The drone's battery is a hard case that slides in from the tail. You have its upper half, whose rear end is also the aircraft's tail. 200,000 a year.

Datum: floor under the rotors' centre, nose −y, mm. The tray's rim is at z 25.2: x ±11.3, front y −13.6, walls 0.9. The cell lies from y −6 to 32, 20 wide, top at z 26.75, and needs 0.5 to swell. A keyed socket, 7.4 × 3.4, looks forward at z 25.2. Charge board's front: y −9.1.

The case runs under a flight board at z 28.7 that ends at y 24. The hull's back is open behind y 29.85, 27.7 wide, with its front corners bevelled from x ±10.9 to y 31.7; continue its surface, to a tail of radius 44 at y 39.3.

The tray's latch, 10 wide, top at z 15.4 behind the cell, lifts 1.8; keep it off the liner at z 18.45. Expect 1.2 m falls.

The lid is a shallow cover that rises into a hood, in ABS, so it can be injection moulded and cemented to the tray's rim.

Over the cell it is 0.9 mm thick, with its top at z 28.3; that leaves 0.65 mm for swelling. Two rails rise to z 28.5 and guide the case 0.2 mm under the flight board. The front edge slopes at 30° to find its way beneath the board.

The hood continues the hull's back and tail, with 0.25 mm round its edge at z 25.2, which the draft opens to 0.4 mm at the top. The case's side walls run on through it, so the cement joint follows the rim to the tail.

Behind the cell hangs a wall that keeps it from sliding back in a fall. Its tip ends at z 17.5: the latch can lift 2.1 mm, more than the 1.8 it needs, and its end stops about 1 mm below the liner. Toward its root, where the latch lies higher, about 0.4 mm is left. Tongues at the front corners drop 1 mm into the tray, 0.1 mm clear of its walls, and locate the lid. A notch clears the socket.

The part in build123d (millimetres):

```python
"""Battery lid."""

from functools import cache
from math import cos, hypot, radians, sin, tan
from build123d import *

WALL, THIN, STOUT = 1.0, 0.9, 1.1
DRAFT = 1.0
PLAY = 0.2
SEAM = 25.2
NOSE_Y, NOSE_R = -42.8, 60.0
NOSE_CORNER, SHOULDER, SHOULDER_END = (10.6, -41.8), (18.5, -33.3), (19.1, -13.7)
WAIST_X, WAIST_Y = 16.0, -9.7
HAUNCH = [(WAIST_X, 26.0), (18.8, 29.0), (18.8, 32.2), (11.0, 42.0)]
TAIL_Y, TAIL_R, TAIL_DRAFT = 39.3, 44.0, 3.0
RUMP_Y, RUMP_R, RUMP_SLOPE = 36.8, 30.0, 42.0          # the bevel round the tail; its radius is that at EAR_TOP
BACK = [(-45, 31.4), (-32, 33.7), (-18, 34.8), (0, 35.2), (16, 34.9), (30, 34.2), (43, 33.0)]
CREASE_X, FACET_SLOPE = 10.7, 14.0
SCOOP_X, SCOOP_R, SCOOP_LEAN = 15.5, 2.4, 10.0
DECK = 16.1
EAR_TOP = 31.5
CELL = (20.0, 38.0, 8.0)
CELL_Y = 13.0
CELL_RIB = 1.3
CELL_REAR = CELL_Y + CELL[1] / 2
LINER = (18.0, CELL[1], 0.3)
CASE_X = 11.3
CASE_FRONT = -13.6
CASE_BOTTOM = DECK + 0.15
CASE_TOP = 28.3
CASE_FLOOR = CASE_BOTTOM + THIN
LINER_Z = CASE_FLOOR + CELL_RIB
CELL_Z = LINER_Z + LINER[2]
CASE_LEAD, LID_LEAD = 0.9, 0.6             # lead-ins
RAMP_ANGLE = 30.0
HOOD_X = 13.6
HOOD_Y = 30.1
HOOD_CORNER = (10.8, 31.8)
RAIL_X = 8.5
LATCH_Y, LATCH_THICK, LATCH_WIDTH, LATCH_DIP = (14.0, 22.0, 33.4), (1.8, 1.3), 10.0, 12.0
LATCH_TRAVEL = 2.1
CONNECTOR = (7.4, 3.4)
CONNECTOR_KEY = 0.8
SOCKET_LENGTH = 4.5
FLIGHT_Z = 28.7
FLIGHT_Y = (-29.0, 24.0)
CHARGE_FACE = CASE_FRONT + SOCKET_LENGTH
FAR = 60.0
CUT, KEEP = Mode.SUBTRACT, Mode.INTERSECT


def slope(angle):
    return tan(radians(angle))


def polar(r, angle):
    return r * cos(radians(angle)), r * sin(radians(angle))


def sketch(points, plane=Plane.XY):
    """A closed outline on a plane, facing along the plane's normal."""
    area = sum(a[0] * b[1] - b[0] * a[1] for a, b in zip(points, points[1:] + points[:1]))
    return Face(Wire.make_polygon([plane.from_local_coords(p) for p in (points if area > 0 else points[::-1])]))


def across(y):
    """The upright plane at y, with x and z as its axes; it faces the nose."""
    return Plane.XZ.offset(-y)


def box(x0, x1, y0, y1):
    x0, x1, y0, y1 = *sorted((x0, x1)), *sorted((y0, y1))
    return [(x0, y0), (x1, y0), (x1, y1), (x0, y1)]


def both_sides(half):
    return half + [(-x, y) for x, y in reversed(half)]


def inset(points, by):
    """A counter-clockwise outline with its edges moved inward, all alike or each by its own distance."""
    by = by if isinstance(by, list) else [by] * len(points)
    lines = []
    for (x0, y0), (x1, y1), d in zip(points, points[1:] + points[:1], by):
        length = hypot(x1 - x0, y1 - y0)
        nx, ny = (y0 - y1) / length, (x1 - x0) / length
        lines.append((nx, ny, nx * x0 + ny * y0 + d))
    return [((c * e - f * b) / (a * e - d * b), (a * f - d * c) / (a * e - d * b)) for (a, b, c), (d, e, f) in zip(lines[-1:] + lines, lines)]


def pad(points, start, end, taper=0.0, plane=Plane.XY):
    """An outline extruded from start to end along a plane's normal; it narrows toward end by taper."""
    base = plane.offset(start)
    with BuildPart() as p:
        extrude(sketch(points, base), end - start, dir=plane.z_dir)
        if taper:
            sides = p.faces().filter_by(lambda f: abs(f.normal_at().dot(plane.z_dir)) < 0.01)
            draft(sides, base, taper if end > start else -taper)
    return p.part


def turned(profile, at=(0, 0)):
    """A profile of radii and heights revolved about the upright axis through at."""
    with BuildPart() as p:
        revolve(sketch(profile, Plane.XZ), Axis.Z)
    return Pos(*at) * p.part


def pin(d, start, end, at=(0, 0), taper=0.0):
    """An upright round of diameter d at start, which narrows toward end by taper."""
    return turned([(0, start), (d / 2, start), (d / 2 - abs(end - start) * slope(taper), end), (0, end)], at)


def pair(shape):
    return [shape, shape.mirror(Plane.YZ)]


def on_line(a, b, x):
    return x, a[1] + (b[1] - a[1]) * (x - a[0]) / (b[0] - a[0])


PROW = on_line(SHOULDER, NOSE_CORNER, 6.0)
SHOULDER_ROOT = on_line(SHOULDER_END, (WAIST_X, WAIST_Y), 11.0)


@cache
def roof(depth):
    """All that lies under the arched back and its two facets."""
    with BuildPart() as p:
        for lean, mode in ((0, Mode.ADD), (FACET_SLOPE, KEEP), (-FACET_SLOPE, KEEP)):
            lift = CREASE_X * abs(slope(lean)) + FAR / 2 * slope(lean) - depth / cos(radians(lean))
            with BuildSketch(Plane.YZ.offset(-FAR / 2)):
                with BuildLine():
                    back = Spline([(y, z + lift) for y, z in BACK])
                    Polyline(back @ 1, (BACK[-1][0], lift), (BACK[0][0], lift), back @ 0)
                make_face()
            extrude(amount=FAR / cos(radians(lean)), dir=(1, 0, -slope(lean)), mode=mode)
    return p.part


@cache
def scoop(depth):
    """The hollow along the left side of the back, behind the shoulder."""
    r, centre = SCOOP_R + depth, Vector(SCOOP_X, EAR_TOP + SCOOP_R)
    top = centre + Vector(*polar(r, 180 + SCOOP_LEAN))
    shoulder = inset(both_sides([(SHOULDER_END[0] + 5, -FAR), on_line(SHOULDER_END, SHOULDER_ROOT, SHOULDER_END[0] + 5), SHOULDER_ROOT]), depth)
    with BuildPart() as p:
        with BuildSketch(across(FAR)):
            with BuildLine():
                hollow = RadiusArc(top, centre - Vector(0, r), -r)
                Polyline(hollow @ 1, (22, EAR_TOP - depth), (22, 38), (top.X - (38 - top.Y) * slope(SCOOP_LEAN), 38), top)
            make_face()
        extrude(amount=FAR - SHOULDER_END[1] + 10)
        add(pad(shoulder, SEAM, 40, DRAFT), mode=CUT)
    return p.part


@cache
def upper_skin(depth):
    """The hull above the seam, tail included."""
    plan = both_sides([PROW, SHOULDER, SHOULDER_END, (WAIST_X, WAIST_Y), *HAUNCH])
    top, rump_r = 37.0, RUMP_R - depth / cos(radians(RUMP_SLOPE)) + (EAR_TOP - SEAM) * slope(RUMP_SLOPE)
    with BuildPart() as rump:
        add(pad(box(-FAR, FAR, HAUNCH[0][1], FAR), SEAM, top))
        add(pin(2 * rump_r, SEAM, top, (0, RUMP_Y - RUMP_R), RUMP_SLOPE), mode=CUT)
    with BuildPart() as p:
        add(pad(inset(plan, depth), SEAM, top, DRAFT))
        add(pin(2 * (NOSE_R - depth), SEAM, top, (0, NOSE_Y + NOSE_R), DRAFT), mode=KEEP)
        add(pin(2 * (TAIL_R - depth), SEAM, top, (0, TAIL_Y - TAIL_R), TAIL_DRAFT), mode=KEEP)
        add(roof(depth), mode=KEEP)
        add([rump.part, *pair(scoop(depth * STOUT / WALL))], mode=CUT)
    return p.part


def hood_plan(depth):
    return inset(both_sides([(HOOD_CORNER[0], HOOD_Y), (HOOD_X, HOOD_CORNER[1]), (HOOD_X, FAR)]), depth)


def case_plan(depth, rear=FAR):
    return inset(both_sides([(CASE_X - CASE_LEAD, CASE_FRONT), (CASE_X, CASE_FRONT + CASE_LEAD), (CASE_X, rear)]), depth)


def connector_section():
    """Seen along the pins; the upper corners are cut off as a key."""
    w, h = CONNECTOR[0] / 2, CONNECTOR[1] / 2
    return both_sides([(w, -h), (w, h - CONNECTOR_KEY), (w - CONNECTOR_KEY, h)])


def socket_notch():
    return Pos(0, CASE_FRONT, SEAM) * pad(inset(connector_section(), -0.1), 1, -STOUT - 0.5, plane=Plane.XZ)


def latch_top(y):
    """The height of the upper face of the tray's latch, behind its knee at y 22."""
    return CASE_BOTTOM + LATCH_THICK[1] - (y - LATCH_Y[1]) * slope(LATCH_DIP)


def lid_skin(depth):
    """A shallow lid whose rear end rises to the hood that forms the tail."""
    lead_in = [(CASE_FRONT - 10, CASE_TOP - LID_LEAD - 10 * slope(RAMP_ANGLE)), (FAR, 0), (FAR, CASE_TOP - LID_LEAD + (FAR - CASE_FRONT) * slope(RAMP_ANGLE))]
    with BuildPart() as p:
        add(upper_skin(depth))
        add(pad(hood_plan(depth), SEAM, 40, DRAFT), mode=KEEP)
        add(pad(case_plan(depth, HOOD_Y + 3), SEAM, CASE_TOP - min(depth, THIN), DRAFT))
        add(pad(inset(lead_in, depth), -FAR, FAR, plane=Plane.YZ), mode=KEEP)
    return p.part


def cell_backstop():
    """Hangs from the hood behind the cell; its tip stops the latch short of the liner."""
    y, inner, tip = CELL_REAR + 0.1, CASE_X - THIN - 0.1, LATCH_WIDTH / 2 - 0.5
    low = latch_top(y + 0.15) + LATCH_TRAVEL
    outline = both_sides([(tip, low), (tip + 0.1, CELL_Z), (inner - 1.8, CELL_Z + 0.3), (inner - 0.05, SEAM - 1), (inner + 0.1, 36)])
    return pad(box(-FAR, FAR, y, y + 1.25), 36, low - 1, 0.55) & pad(outline, -FAR, FAR, plane=Plane.XZ)


with BuildPart() as inside:
    # the side walls run on through the hood, so that the rim meets the tray's all round
    add(pair(pad(box(CASE_X - STOUT, CASE_X, HOOD_Y + 0.5, FAR), SEAM, 36, -DRAFT)))
    add(cell_backstop())
    add(lid_skin(THIN / 2).fuse(pad(box(-FAR, FAR, 0, FAR), 0, SEAM)), mode=KEEP)
with BuildPart() as p:
    add(lid_skin(0))
    add([lid_skin(STOUT), socket_notch()], mode=CUT)
    add(inside.part)
    # rails that run under the flight board, and tongues that locate the lid
    add(pair(pad([(CASE_FRONT + 1.5, CASE_TOP - 0.2), (FLIGHT_Y[1], CASE_TOP - 0.2), (FLIGHT_Y[1], FLIGHT_Z - PLAY), (CASE_FRONT + 4, FLIGHT_Z - PLAY)], RAIL_X, RAIL_X + WALL, plane=Plane.YZ)))
    x, y, end = CASE_X - THIN - 0.1, CASE_FRONT + THIN + 0.1, CHARGE_FACE - 0.3
    add(pair(pad([(x - 4, y), (x - 0.4, y), (x, y + 0.4), (x, end), (x - STOUT, end), (x - STOUT, y + STOUT), (x - 4, y + STOUT)], SEAM, SEAM - 1, DRAFT)))
    add(pair(pad([(x - 4, y - 0.4), (x - 0.2, y - 0.4), (x + 0.4, y + 0.2), (x + 0.4, end), (x - STOUT, end), (x - STOUT, y + STOUT), (x - 4, y + STOUT)], SEAM, CASE_TOP - 0.7)))

result = p.part
```
